The sheet-steel guard over a mill's coupling is slid and lifted by hand when the coupling is serviced. It wants a grip on each side, so 40 a year.

Two upright lugs already stand on each side of the guard, with 153 mm between their facing sides. The grip runs level between them, its centre line 48 mm out from the guard's flat wall. The lugs are cut to suit whatever section you choose.

Fitters wear work gloves. Allow for 300 N on each grip, pulled in any direction. The place is indoors and dusty, beside a running motor. The grip should be in the guard's colour and have no edges that could cut a glove.

A gloved hand wants something round and fairly thick, with room behind it. I choose steel tube of 33.7 mm diameter and 3.2 mm wall, in S235 like ordinary handrail. It leaves 31 mm between grip and guard for the fingers.

The tube is sawn square to 153 mm, so it just fills the space between the lugs and is welded there. Its cut ends then lie against the lugs, where no glove meets them. It is painted together with the guard.

Strength is ample. With 300 N at mid-length, taken as if the ends were free to turn, the moment is 300 x 0.153 / 4 = 11.5 N·m, or 5 MPa. Solid bar would only add weight to something that people lift, and a bent rod would need a tool setting for 40 pieces.

CAD program (FreeCAD, mm):

```python
"""Guard handle. Drawn upright, with the centre of one sawn end on the origin; on the guard it lies level."""

import FreeCAD as App
import Part
from FreeCAD import Vector

HANDLE_WALL = 3.2
GUARD_T = 4
GUARD_HANDLE_X = (-1385, -1228)
GUARD_HANDLE_D = 33.7
GUARD_HANDLE_L = GUARD_HANDLE_X[1] - GUARD_HANDLE_X[0] - GUARD_T

outside = GUARD_HANDLE_D
bore = GUARD_HANDLE_D - 2 * HANDLE_WALL
length = GUARD_HANDLE_L

tube = Part.makeCylinder(outside / 2, length)
tube = tube.cut(Part.makeCylinder(bore / 2, length + 2, Vector(0, 0, -1)))

result = tube
Part.show(result)
```
